This shaft carries a thruster's propeller out of a dry housing into sea water. All stations are in mm aft of the front face of the thrust bearing.

- Thrust bearing 8 x 22 x 7 at 0 to 7, inner ring 12.5 outside; it goes on from ahead.
- Tail bearing 8 x 16 x 5 at 29 to 34, inner ring 10.6 outside; it goes on from astern.
- Two lip seals for an 8 mm shaft, 7.8 across their free lips, between 38 and 48.5, slid on from astern once the shaft is in.
- A coupling with a 6 mm bore ends against the thrust bearing. Its M4 set screw is at -6, and the gearbox's shaft ends at -13.
- The propeller's hub, 7.2 bore, lies at 63 to 87. A loose 3 mm cross pin at 65 drives it; an M6 locknut and washer, 8.6 together, hold it.

It turns at 1,490 rpm with up to 0.42 N m and 20 N of thrust either way. At depth the water adds 100 N inward. 300 a year.

Half the shaft is in salt water and two lips run on it, so it is 316, turned and then ground where the seals run and the bearings sit.

A 10.5 mm collar between the bearings sets their 22 mm spacing. It bears on both inner rings without touching the outer ones, and passes the inward 120 N to the thrust bearing. The seats are 8.005 mm, a light press, ground to k5 (8.001 to 8.007).

Behind the seals the shaft drops from 7.98 to 7 mm. The lips then slide over the pin hole without touching its edge. The hole is reamed to 3.05, so the pin slides in and the hub keeps it there. The 7 mm part ends 1.5 mm inside the hub, so the washer bears on the hub and not on a shoulder.

The front end is 5.98 mm with a small flat for the set screw. Twisting stress there is about 16 x 420 / (3.14 x 5.98³) = 10 MPa, and somewhat more at the flat.

CAD program (OpenSCAD, mm):

```openscad
// Propeller shaft, drawn along z, which runs aft; the thrust bearing's front face lies at z = 59. Its tail is thinner than the seals' lips, so that they pass the pin hole untouched. The pin slides in, and the hub keeps it.

$fn = 96;

THRUST_BEARING = 59;
TAIL_BEARING = 88;
NECK_END = 108;
SHAFT_FRONT = 47;
SHAFT_FLAT = [50, 56];
SHAFT_FLAT_R = 2.5;
SHAFT_COLLAR_D = 10.5;
SHAFT_TAIL_D = 7;
SHAFT_END = 157;
HUB_BACK = 146;
DRIVE_PIN_AT = 124;
DRIVE_PIN_REAM = 3.05;
SHAFT_SEAT_D = 8.005;
SHAFT_LAND_D = 7.98;  // ground for the lip seals

function toward(a, b, distance) = a + (b - a) / norm(b - a) * distance;

// A closed half section from (diameter, z) corners; a third number chamfers that corner. Gives (radius, z).
function contour(points) =
    let (n = len(points), flat = [for (p = points) [p[0] / 2, p[1]]])
    [for (k = [0 : n - 1])
        each len(points[k]) > 2
            ? [for (j = [(k + n - 1) % n, (k + 1) % n]) toward(flat[k], flat[j], points[k][2])]
            : [flat[k]]];

SHAFT = contour([
    [0, SHAFT_FRONT],
    [5.98, SHAFT_FRONT, 0.5],
    [5.98, THRUST_BEARING + 0.3],
    [SHAFT_SEAT_D, THRUST_BEARING + 0.3, 0.3],
    [SHAFT_SEAT_D, THRUST_BEARING + 7],
    [SHAFT_COLLAR_D, THRUST_BEARING + 7],
    [SHAFT_COLLAR_D, TAIL_BEARING],
    [SHAFT_SEAT_D, TAIL_BEARING],
    [SHAFT_SEAT_D, TAIL_BEARING + 5],
    [SHAFT_LAND_D, TAIL_BEARING + 6],
    [SHAFT_LAND_D, NECK_END + 2],
    [SHAFT_TAIL_D, NECK_END + 4],
    [SHAFT_TAIL_D, HUB_BACK - 1.5],
    [6, HUB_BACK - 1],
    [6, SHAFT_END, 0.7],
    [0, SHAFT_END]
]);

module block(x0, x1, y0, y1, z0, z1) {
    translate([x0, y0, z0])
        cube([x1 - x0, y1 - y0, z1 - z0]);
}

difference() {
    rotate_extrude()
        polygon(SHAFT);

    block(SHAFT_FLAT_R, 4, -4, 4, SHAFT_FLAT[0], SHAFT_FLAT[1]);

    // drive pin hole, right through the tail
    translate([0, 0, DRIVE_PIN_AT])
        rotate([0, 90, 0])
            cylinder(d = DRIVE_PIN_REAM, h = SHAFT_TAIL_D + 2, center = true);
}
```
